When a steering tie rod pulls, its ball bears on this part, which sits in front of it inside a steel socket.
- Ball: 23 mm, ground steel, fairly soft at 30 HRC, so it must not be scored.
- Socket: a spherical hollow of 12.5 mm radius, swaged in to a mouth of 18.9 mm diameter, 8.2 mm in front of the ball's centre.
- Rod neck: 10 mm, with a 1.5 mm fillet where it meets the ball, swinging 25° in any direction.
- A springy cup behind the ball ends 0.3 mm behind its centre and keeps the ball pressed forward. The two seats must stay apart.
- Pull: up to 2.5 kN, with very little give.
- Greased once, for life.
- Two per gear, 20,000 a year.

Little give under 2.5 kN asks for a stiff, slippery plastic. Unfilled acetal is both, and has no glass fibres to score the ball. It is injection moulded.

The part is a spherical ring about 1 mm thick. Its inside radius is 11.49 mm, only 0.01 mm tighter than the ball, because the cup behind supplies the preload. It starts 0.3 mm ahead of the ball's centre, so 0.6 mm stays open between the seats.

The ring touches the ball up to 6.5 mm in front of the centre. That gives 132 mm² of projected area, and 2,500 / 132 = 19 MPa before preload. From there its lip runs almost straight on to the socket's mouth, so steel backs all of it while the neck keeps its room to swing.

Acetal creeps under a lasting load. The ring should bear this pull as a passing one, but a joint has to be pulled on a rig to prove it.

The part in CadQuery (millimetres):

```python
"""Outer seat. A stiff ring of unfilled acetal that carries the pull. Its lip runs on to the socket's mouth, so that steel backs all of it."""

from math import cos, radians, sin
import cadquery as cq

BALL_R = 11.5
SEAT_R = 12.5
SEAT_GAP = 0.3
SEAT_TOP = 6.5
RING_PRELOAD = 0.01
MOUTH = 49


def on_circle(r, angle):
    return r * cos(angle), r * sin(angle)


inner_r = BALL_R - RING_PRELOAD
mid_angle = radians(90 - MOUTH) / 2
mouth_r, mouth_z = on_circle(SEAT_R, radians(90 - MOUTH))
lip_r = (inner_r ** 2 - SEAT_TOP ** 2) ** 0.5

# The half section, turned about z.
seat = (
    cq.Workplane("XZ")
    .moveTo((inner_r ** 2 - SEAT_GAP ** 2) ** 0.5, SEAT_GAP)
    .lineTo((SEAT_R ** 2 - SEAT_GAP ** 2) ** 0.5, SEAT_GAP)
    .threePointArc(on_circle(SEAT_R, mid_angle), (mouth_r, mouth_z))
    .lineTo(lip_r, SEAT_TOP)
    .threePointArc(on_circle(inner_r, mid_angle), ((inner_r ** 2 - SEAT_GAP ** 2) ** 0.5, SEAT_GAP))
    .close()
    .revolve(360, (0, 0, 0), (0, 1, 0))
)

result = seat
```
